Rear plate of a four-sided sleeve that slides on a 100 mm square mast. Heights count from the plate's middle, x from its centre line, seen from the mast.

- Fits between side plates 130 apart and 258 high; its inner face lies 15 from the mast.
- Side plates: M6 screws at heights ±70 and ±112, 10 mm in from the outer face.
- Slide pads 80 × 24, corners R6, at heights ±111, let in 3 mm; one M5 screw each. The upper one pushes with up to 2.3 kN.
- Two catch cheeks pass through, 28 to 44 mm to each side, between heights 28 and 80.
- The catch's spring, 10 mm across, sits 6 deep in the outer face at height 98.
- Two 6 mm hoses cross at heights ±8, centred 5 mm outside the inner face.
- A winch is held to the outer face by M6 screws at (12, 31), (-52, 31) and (-34, -110).
- Light; 20 a year.

Many things meet in this plate, and most are cut from one side. I mill it from 20 mm PVC, working from the inner face. The threads and the spring's seat follow in a jig.

The pads' seats are 80.2 × 24.2 and 3 deep. Behind them 17 mm remains, because the upper pad pushes hardest; only where the spring's seat reaches 4 mm under that pad's lower edge is it down to about 8 mm. Elsewhere the plate is pocketed to a 3 mm skin to save mass: one pocket below the hoses, and a narrow one between the catch's slots.

The slots are 19 wide and run from height 23 to 86, so the cheeks swing with at least 5 mm to spare at the ends. At their outer sides they have only 0.5 mm.

A channel 36 high and 12 deep lets both hoses cross clear of the mast. The two upper winch screws lie in the solid band between this channel and the narrow pocket, or beside a slot. The lowest is threaded through the floor of the lower pad's seat.

The part in FreeCAD (millimetres):

```python
"""Sleeve back. With a channel for the hoses, slots for the catch's cheeks, and threads for the winch.

The plate's middle lies at x = y = 0; y points up, and z from the outer face toward the mast.
TOP, BOTTOM, CATCH_Z, FOOT_TOP and the heights in FOOT_SCREWS count from a line 16 above the middle.
"""

import FreeCAD as App
import Part
from FreeCAD import Vector

FIT = 0.2  # play of routed joints
CELL_R = 8  # corners of lightening pockets
SKIN = 3
RIB = 3  # between pockets
PITCH = {4: 0.7, 5: 0.8, 6: 1, 8: 1.25, 14: 1}
X = Vector(1, 0, 0)
Z = Vector(0, 0, 1)
MAST, MAST_R = 100, 6
TOP, BOTTOM = 113, -145
MIDDLE, WALL_H = (TOP + BOTTOM) / 2, TOP - BOTTOM
SLEEVE = 65
SLEEVE_BACK_T = 20
SLEEVE_SCREW_Y = (-72, 75)
SLEEVE_SCREW_Z = (-112, -70, 70, 112)  # heights about the middle
SLEEVE_CELL_W, SLEEVE_CELL_END = 88, 95
PAD_W = 80
PAD_H = 24
PAD_R = 6
PAD_SEAT = 3
PAD_INSET = 6
PAD_Z = WALL_H / 2 - PAD_INSET - PAD_H / 2
SHOE_W = MAST - 2 * MAST_R
CATCH_Z = 54
CATCH_PLAY = 0.5
CATCH_SLOT = (19, 23, 86)  # the cheeks' slots in the sleeve's back: width, and from and to about its middle
SPRING_Z, SPRING_SEAT, SPRING_HOLE = 28, 6, 10.5
FOOT_TOP = 24
FOOT_SCREWS = [(12, 15), (-52, 15), (-34, -126)]  # into the sleeve's back: x, and height from the line 16 above the middle
CHANNEL = (36, 12)


def rounded_box(width, height, thick, r, middle):
    """A box with round upright edges; middle is the centre of its low side."""
    box = Part.makeBox(width, height, thick, middle - Vector(width / 2, height / 2, 0))
    return box.makeFillet(r, [e for e in box.Edges if e.BoundBox.ZLength > thick / 2])


def drilled_hole(at, way, d, depth, thread=None):
    """A blind hole that ends in the drill's point; with a thread, its first part has the major diameter.

    way looks out of the hole.
    """
    into = way * -1
    hole = Part.makeCylinder(d / 2, depth, at, into)
    hole = hole.fuse(Part.makeCone(d / 2, 0, 0.3 * d, at + into * depth, into))
    if thread:
        hole = hole.fuse(Part.makeCylinder(thread[0] / 2, thread[1], at, into))
    return hole.removeSplitter()


def tapped_hole(at, way, d, depth):
    """A blind thread, drilled three pitches deeper."""
    return drilled_hole(at, way, round(d - PITCH[d], 1), depth + 3 * PITCH[d], (d, depth))


def pad_seats(top):
    return [rounded_box(PAD_W + FIT, PAD_H + FIT, PAD_SEAT, PAD_R, Vector(0, y, top - PAD_SEAT)) for y in (PAD_Z, -PAD_Z)]


def sleeve_plate(thick, screw_y, cells):
    """Its outer face lies on z = 0."""
    plate = Part.makeBox(2 * SLEEVE, WALL_H, thick, Vector(-SLEEVE, -WALL_H / 2, 0))
    for seat in pad_seats(thick):
        plate = plate.cut(seat)
    for width, start, end in cells:
        plate = plate.cut(rounded_box(width, end - start, thick - SKIN, CELL_R, Vector(0, (start + end) / 2, SKIN)))
    for s in (1, -1):
        for z in SLEEVE_SCREW_Z:
            plate = plate.cut(tapped_hole(Vector(s * SLEEVE, z, thick + SLEEVE - abs(screw_y)), X * s, 6, 13.5))
    return plate


width, start, end = CATCH_SLOT
slot_x = SHOE_W / 2 + CATCH_PLAY - width / 2
plate = sleeve_plate(SLEEVE_BACK_T, SLEEVE_SCREW_Y[1], [(SLEEVE_CELL_W, -SLEEVE_CELL_END, -start), (2 * slot_x - width - 4 * RIB, FOOT_TOP - MIDDLE, end)])
for y in (PAD_Z, -PAD_Z):
    plate = plate.cut(Part.makeCylinder(5 / 2, SLEEVE_BACK_T, Vector(0, y, 0)))
plate = plate.cut(Part.makeBox(2 * SLEEVE, *CHANNEL, Vector(-SLEEVE, -CHANNEL[0] / 2, SLEEVE_BACK_T - CHANNEL[1])))
for s in (1, -1):
    plate = plate.cut(rounded_box(width, end - start, SLEEVE_BACK_T, PAD_R, Vector(s * slot_x, (start + end) / 2, 0)))
plate = plate.cut(drilled_hole(Vector(0, CATCH_Z + SPRING_Z - MIDDLE, 0), Z * -1, SPRING_HOLE, SPRING_SEAT))
for x, z in FOOT_SCREWS:
    plate = plate.cut(Part.makeCylinder(6 / 2, SLEEVE_BACK_T, Vector(x, z - MIDDLE, 0)))

result = plate.removeSplitter()
Part.show(result)
```
